Front panel of a narrow upright case that holds the heater supply and controls of one soldering iron. An operator reads and sets the temperature on it. 600 a year.

Datum: the panel's centre. Millimetres, right and up positive.
- The case is 108 wide and 310 high. Six M3 threads lie in its front rim, at ±47.5 across and -146, +41 and +146 up.
- The panel carries, by snap-in catches made for 1.5 mm sheet:
  - a controller with display: cut-out 45 by 31, bezel 48 by 34, body 42 wide and 70 deep;
  - three keys in 10 mm holes, caps 13 across;
  - a power switch: cut-out 12.9 by 19.2, bezel 17 by 23.
- It also carries an M4 earth stud on its inner side.
- Inside, a power supply fills the case left of -22.5, from 21 behind the panel.
- Keys are pressed all day, with solder fume about.

The catches set the sheet at 1.5 mm, and the panel stays flat. It is laser-cut from DC01 to the full 108 by 310 mm, with corners of 1.5 mm radius, and painted black. On the inner side the paint is masked, 10 mm across, round the earth stud and the six screw holes: the panel is earthed through the stud, and the case's rim through the panel, so both need bare steel there.

The controller is the deep piece. Its body reaches 21 mm left of its own centre, so on the panel's middle line it passes the supply by 1.5 mm. It sits 85 mm up. The keys lie in a row under it, at 43 mm, where a hand doesn't hide the display. At 19 mm pitch their caps are 6 mm apart.

The switch stands by itself, 87 mm below the keys and 28 mm to the right, so it isn't pressed by mistake. The earth stud goes lower still, at 95 mm below centre, where nothing else is mounted on the panel.

The six screw holes are 3.8 mm, so the panel fits although the case's rim is folded.

The model, in OpenSCAD:

```openscad
// Station face.

$fn = 96;

CLEAR_3 = 3.4;  // ISO 273 medium
SHEET_T = 1.5;
STATION = [108, 160, 310];
STATION_SCREWS = [for (x = [-47.5, 47.5], z = [-146, 41, 146]) [x, z]];
DISPLAY = [45, 31];
DISPLAY_Z = 85;
KEY_X = [-19, 0, 19];
KEY_Z = 43;
KEY_D = 10;
POWER_AT = [28, -44];
STATION_EARTH = [20, -95];
CORNER_R = 1.5;
ROCKER_MINI_CUT = [12.9, 19.2];

module station_panel() {
    difference() {
        offset(r = CORNER_R)
            square([STATION[0] - 2 * CORNER_R, STATION[2] - 2 * CORNER_R], center = true);
        for (spot = STATION_SCREWS)
            translate(spot) circle(d = CLEAR_3 + 0.4);
    }
}

module station_face() {
    rotate([90, 0, 0])
        linear_extrude(height = SHEET_T)
            difference() {
                station_panel();
                translate([0, DISPLAY_Z]) square(DISPLAY, center = true);
                translate(POWER_AT) square(ROCKER_MINI_CUT, center = true);
                for (x = KEY_X)
                    translate([x, KEY_Z]) circle(d = KEY_D);
                translate(STATION_EARTH) circle(d = 4);  // for a clinch stud M4
            }
}

station_face();
```
